Design the upper pivot pin for a mechanism that turns inside a ball. The ball's top half is lowered over it blind, up to 3 mm off centre. Heights are from the underside of the pin's foot.

- Seat: a recess 7.5 mm across and 1 mm deep. An M2 screw comes up through it, 5 mm past the datum.
- Bearing: 3 mm bore, from 13.8 to 16.8 mm. It slides on the pin.
- Below the bearing, a funnel in the same part: 7.2 mm wide at 11.4 mm, narrowing at 45° to a 3.4 mm throat.
- Ball wall: 18.5 mm.

The pin must be free to rise 0.8 mm. After that it must land in the funnel, and never touch the wall. Side load is about 2 N, with endless slow turning. We build three robots a year, with one pin in each.

The pin has three jobs along its length: find the bearing, run in it, and stop.

- **Finding.** The tip tapers to 1 mm. In a 7.2 mm funnel that catches an error of 3.1 mm.
- **Running.** The journal is 2.98 mm, a sliding fit in the 3 mm bore.
- **Stopping.** The stem is 4 mm across. The funnel is that wide at 13.0 mm, so the stem's shoulder starts at 12.2 mm and lands after 0.8 mm. The shoulder is cut at 45° to meet the funnel on a face, not an edge.

The pin is 17.5 mm long, so even fully risen it stays 0.2 mm off the wall.

Stainless 303 turns cleanly and does not rust in the bearing. The foot, 7.45 mm across and 1 mm thick, centres the pin in its recess. An M2 thread 6 mm deep takes the screw and ends well below the thinner journal.

CAD program (CadQuery, mm):

```python
"""Top pin."""

import cadquery as cq

M2 = 2
DISC_Z = 50
FUNNEL_D = 7.2
PIN_D = 4
PIN_FOOT_D = 7.45
PIN_FOOT_T = 1
PIN_TAP = 6
JOURNAL_D, JOURNAL_L, POINT_D, POINT_L = 2.98, 5.3, 1, 1.5
PIN_FLOAT = 0.8  # the journal slides so far in its bearing; in a knock the pin's shoulder then lands in the funnel
DECK_T = 2
DECK_Z = -18
POST_H = 30
MID_Z = DECK_Z + POST_H
MID_TOP = MID_Z + DECK_T
SPACER_L = 10
BOARD_Z = MID_TOP + SPACER_L
BOARD_T = 1.6
BOARD_TOP = BOARD_Z + BOARD_T
BRIDGE_Z = BOARD_TOP + SPACER_L
BRIDGE_T = 4
PIN_Z = BRIDGE_Z + BRIDGE_T - PIN_FOOT_T
PIN_L = DISC_Z + (FUNNEL_D - PIN_D) / 2 - PIN_FLOAT - PIN_Z


def pin_corners():
    """The top pin's outside, as (diameter, z) from its point to its foot."""
    tip = PIN_L + JOURNAL_L
    return [(POINT_D, tip), (JOURNAL_D, tip - POINT_L), (JOURNAL_D, PIN_L + (PIN_D - JOURNAL_D) / 2), (PIN_D, PIN_L),
            (PIN_D, PIN_FOOT_T), (PIN_FOOT_D, PIN_FOOT_T), (PIN_FOOT_D, 0)]


pin = (
    cq.Workplane("XZ")
    .polyline([(0, 0), *[(d / 2, z) for d, z in reversed(pin_corners())], (0, PIN_L + JOURNAL_L)])
    .close()
    .revolve(360, (0, 0), (0, 1))
    .cut(cq.Workplane("XY").circle(M2 / 2).extrude(PIN_TAP))
)

result = pin
```
